A 60:1 worm tilts our rotary table's head; we need its wheel. Datum: the wheel's middle on the tilt axis, z toward the clamp, x toward the worm's holder.

The hardened steel worm lies at y −75. It has one start, module 2, a 29.7 mm pitch diameter and 20 degree flanks. Their leads are 1.5% above and below 6.30 mm, so the thread thickens toward the holder and endways shift takes up wear.

The shaft is 54.97 mm across, with sixteen M6 threads on a 67.5 mm circle. At z −22 the wheel clamps a bearing's inner ring, 80 to 93 mm across; at z 28 it carries clamp discs with 80 mm hubs. The housing's bore is 130 mm.

The teeth bear 152 N m, and the clamp passes 500 N m through the hub, in oil. We make 300 a year and buy no special gear cutters.

Worm teeth slide more than they roll, so the wheel is CuSn12 bronze, which runs well on hardened steel. The body is turned from centrifugally cast tube. The 60 teeth are milled on five axes, because a hob for two leads would be a special cutter.

The rim is 126.5 mm across and 20 mm wide, and clears the housing by 1.75 mm. Its throat curves round the worm, so the teeth touch along lines and share 152 N m / 0.060 m = 2.5 kN. Each flank follows its own lead, so the contact stays right when the worm is shifted.

A 92 mm hub presses on the bearing's inner ring alone, and an 82 mm hub backs the clamp discs. Four of the sixteen screw holes are counterbored 7 mm deep: these screws fix the wheel first, and the discs lie flat over them. The bore's 0.03 mm clearance lets the wheel be clocked true.

CAD program (build123d, mm):

```python
"""Tilt wheel."""

import math
from collections import namedtuple
from build123d import *

Holes = namedtuple("Holes", "plane points d depth kind sink", defaults=("drill", (0, 0)))
PITCH = {3: 0.5, 4: 0.7, 5: 0.8, 6: 1, 8: 1.25, 10: 1.5, 13.16: 1.337, 18: 1.5}
TAP_DRILL = {3: 2.5, 4: 3.3, 5: 4.2, 6: 5, 8: 6.8, 10: 8.5, 13.16: 11.8, 18: 16.5}
EDGE = 0.5
DOWN = (Align.CENTER, Align.CENTER, Align.MAX)


def polar(r, angles):
    return [(r * math.cos(math.radians(a)), r * math.sin(math.radians(a))) for a in angles]


def top(z):
    return Plane.XY.offset(z)


BEARING_BACK = -22
BACK = 72
CYLINDER_END = 57.5
SHAFT_END = 79.5
WORM_MODULE = 2
WHEEL_TEETH = 60
WORM_CENTRES = 75
LEAD_ANGLE = 3.86
WHEEL_PITCH_D = WORM_MODULE * WHEEL_TEETH / math.cos(math.radians(LEAD_ANGLE))
WORM_PITCH_D = 2 * WORM_CENTRES - WHEEL_PITCH_D
WORM_LEAD = math.pi * WHEEL_PITCH_D / WHEEL_TEETH
DUAL_LEAD = 0.015
THREAD_TIP = 0.7
PRESSURE_ANGLE = 20
FLANK, THROAT = math.tan(math.radians(PRESSURE_ANGLE)), WORM_PITCH_D / 2 - WORM_MODULE
WORM_BACKLASH = 0.02
MOTOR_SEAT = 12
DISC = 0.5
SPACER = 0.6
PACK_FROM = 28
DISC_GAP = (SPACER - DISC) / 2
HUB_FACE = PACK_FROM + DISC_GAP
WHEEL = [(92, BEARING_BACK, -10), (126.5, -10, 10), (82, 10, HUB_FACE)], [(55, BEARING_BACK, HUB_FACE)]
CHAMFERS = {(150, CYLINDER_END): (2.5, 152), (152, BACK): (2, 153.5), (70, 64): (2.5, 72), (55, SHAFT_END): (4, 51), (55, 66): (2.5, 53), (70, 10.8): (0.1, 70.2), (74, MOTOR_SEAT): (0.1, 74.2)}
CORNERS = range(45, 360, 90)
WHEEL_HOLES = Holes(top(HUB_FACE), polar(33.75, range(0, 360, 90)), 6.6, HUB_FACE - BEARING_BACK, sink=(10.5, 7))
ROTOR_HOLES = WHEEL_HOLES._replace(points=polar(33.75, [a + b for a in CORNERS for b in (-22.5, 0, 22.5)]), sink=(0, 0))


def spots(holes, at=Location(), lift=0):
    """Where a screw's head bears in each hole of a pattern."""
    return [at * holes.plane.location * Pos(u, v, lift - holes.sink[1]) for u, v in holes.points]


def outline(steps, side=1):
    """Points (r, z) along an outside (1) or a bore (-1), with the edges that stand out chamfered."""
    points = []
    for k, (d, a, b) in enumerate(steps):
        for z, way, other in ((a, 1, steps[k - 1:k]), (b, -1, steps[k + 1:k + 2])):
            proud = not other or side * (d - other[0][0]) > 2.5 * EDGE
            length, edge = CHAMFERS.get((round(d), z), (EDGE, d - 2 * side * EDGE))
            points += [(edge / 2, z), (d / 2, z + way * length)][::way] if proud else [(d / 2, z)]
    return list(dict.fromkeys(points))


def turn(outside, inside, grooves=()):
    start, end = outside[0][1], outside[-1][2]
    bore = outline(inside, -1) or [(0, start), (0, end)]
    if bore[-1][1] < end:
        bore[-2:] = [(inside[-1][0] / 2, inside[-1][2]), (0, inside[-1][2]), (0, end)]
    with BuildSketch(Plane.XZ) as section:
        Polygon(*outline(outside), *bore[::-1], align=None)
        for d, a, b in grooves:
            with Locations((d / 2, a)):
                Rectangle(5, b - a, align=Align.MIN, mode=Mode.SUBTRACT)
    revolve(section.sketch.faces(), Axis.Z)


def drill(*patterns):
    for h in patterns:
        with Locations(*spots(h, lift=h.sink[1])):
            Cylinder(h.d / 2, h.depth, align=DOWN, mode=Mode.SUBTRACT)
            if h.kind == "tap":
                Cylinder(TAP_DRILL[h.d] / 2, h.depth + 2 * PITCH[h.d], align=DOWN, mode=Mode.SUBTRACT)
            if h.sink[0]:
                Cylinder(h.sink[0] / 2, h.sink[1], align=DOWN, mode=Mode.SUBTRACT)


def worm_flank(side):
    """Lead and middle of the groove that forms a flank (1, -1) or clears the root (0). The thread thickens toward the holder."""
    return WORM_LEAD * (1 - side * DUAL_LEAD), side * (WORM_LEAD / 4 - 1.25 * WORM_MODULE * FLANK - THREAD_TIP / 2)


def wheel_flank(side, holder, z):
    """Points from root to tip of the flank that the worm rolls onto the tooth on +x, in the plane z. The worm is taken at x 75 here, with its holder toward +y (1) or -y (-1); a quarter turn, which is 15 whole teeth, brings it to its place at y -75."""
    rise = worm_flank(side * holder)[0] / math.tau
    rolling, deepest, least = rise * WHEEL_TEETH, math.sqrt((THROAT + 2.25 * WORM_MODULE) ** 2 - z ** 2), WORM_CENTRES - WHEEL[0][1][0] / 2
    points = []
    for k in range(6):
        reach = deepest + (least - deepest) * k / 5
        r, x = math.hypot(reach, z), WORM_CENTRES - reach
        along = side * (WORM_LEAD / 4 - WORM_BACKLASH / 2 + (r - WORM_PITCH_D / 2) * FLANK) + rise * math.atan2(z, reach)
        y = (x - rolling) / (side * FLANK * reach / r - rise * z / r ** 2)
        points.append(Vector(x, y, z).rotate(Axis.Z, math.degrees((along - y) / rolling)))
    return points


holder = 1

sections = []
for z in (-10.5, -7, -3.5, 0, 3.5, 7, 10.5):
    near = Spline(wheel_flank(1, holder, z))
    far = Rot(0, 0, 360 / WHEEL_TEETH) * Spline(wheel_flank(-1, holder, z)[::-1])
    bulge = (far @ 1 - near @ 0).length * 2 / 3
    root = Bezier(far @ 1, far @ 1 + far % 1 * bulge, near @ 0 - near % 0 * bulge, near @ 0)
    sections.append(Wire([curve.edge() for curve in (near, Line(near @ 1, far @ 0), far, root)]))
gap = Solid.make_loft(sections)
with BuildPart() as wheel:
    turn(*WHEEL)
    Torus(WORM_CENTRES, THROAT, mode=Mode.SUBTRACT)
    drill(WHEEL_HOLES, ROTOR_HOLES)
    for first in (0, 1):
        with PolarLocations(0, WHEEL_TEETH // 2, first * 360 / WHEEL_TEETH):
            add(gap, clean=False, mode=Mode.SUBTRACT)

result = wheel.part
```
